We need the upright that carries the working head of a wheeled machine, 300 a year. Take the centre of its foot as datum.

- Foot: stands on the flat top of a steel cross member, 150 mm wide front to back. An 8 mm vent hole runs down through the member at the datum.
- Top: carries a 12 mm steel plate. The plate's underside crosses the column's axis 683 mm up and leans back 10 degrees, so it is higher at the front.
- Right side: a 50 mm square steel arm joins on, centred 569 mm up. It carries 150 N, 428 mm from the column's axis.
- Nuts under the top plate come as close as 66 mm to the axis, measured sideways.

The head weighs about 48 kg. Someone may push it with 150 N, 895 mm above the foot. The air is damp and dusty, and surfaces get wiped with alcohol.

Everything that meets this part is steel, so it is mild steel tube, sawn to length, welded to its neighbours and then powder coated. I take 100 mm square with a 3 mm wall.

Strength doesn't settle the size. The push gives 150 x 0.895 = 134 N·m, under 4 MPa in this section. Stiffness and seating do. Under that push the column sways about 0.1 mm, where a 50 mm tube would sway 0.9. The wide top also shortens the overhang of the plate it carries.

At 50 mm from axis to face, it leaves 16 mm to the nearest nut for the weld and a spanner. On the cross member 25 mm remains in front and behind for the fillets.

The foot is cut square and the top at 10 degrees, 683 mm long on the axis. The lean of the head is thus made by one saw cut, with no wedge or bracket. The arm butts against a plain face, and the closed tube breathes through the vent under its foot in welding and curing, so it needs no holes of its own.

The model, in CadQuery:

```python
"""Column."""

import cadquery as cq

WALL, TUBE_R = 3, 6
RAIL = 75
COLUMN = 100
CASTOR_H = 164
RAIL_Z = CASTOR_H + RAIL / 2
DECK_Z = RAIL_Z + RAIL / 2
HEAD_Z = 922
TILT = 10


def box_tube(w, h, length):
    bore = (
        cq.Workplane("XY")
        .rect(w - 2 * WALL, h - 2 * WALL)
        .extrude(length)
        .edges("|Z")
        .fillet(TUBE_R - WALL)
    )
    return cq.Workplane("XY").rect(w, h).extrude(length).edges("|Z").fillet(TUBE_R).cut(bore)


above_head = (
    cq.Workplane("XY", origin=(0, 0, HEAD_Z - DECK_Z))
    .transformed(rotate=(-TILT, 0, 0))
    .rect(2 * COLUMN, 2 * COLUMN)
    .extrude(2 * COLUMN)
)

column = box_tube(COLUMN, COLUMN, HEAD_Z - DECK_Z + COLUMN).cut(above_head)

result = column
```
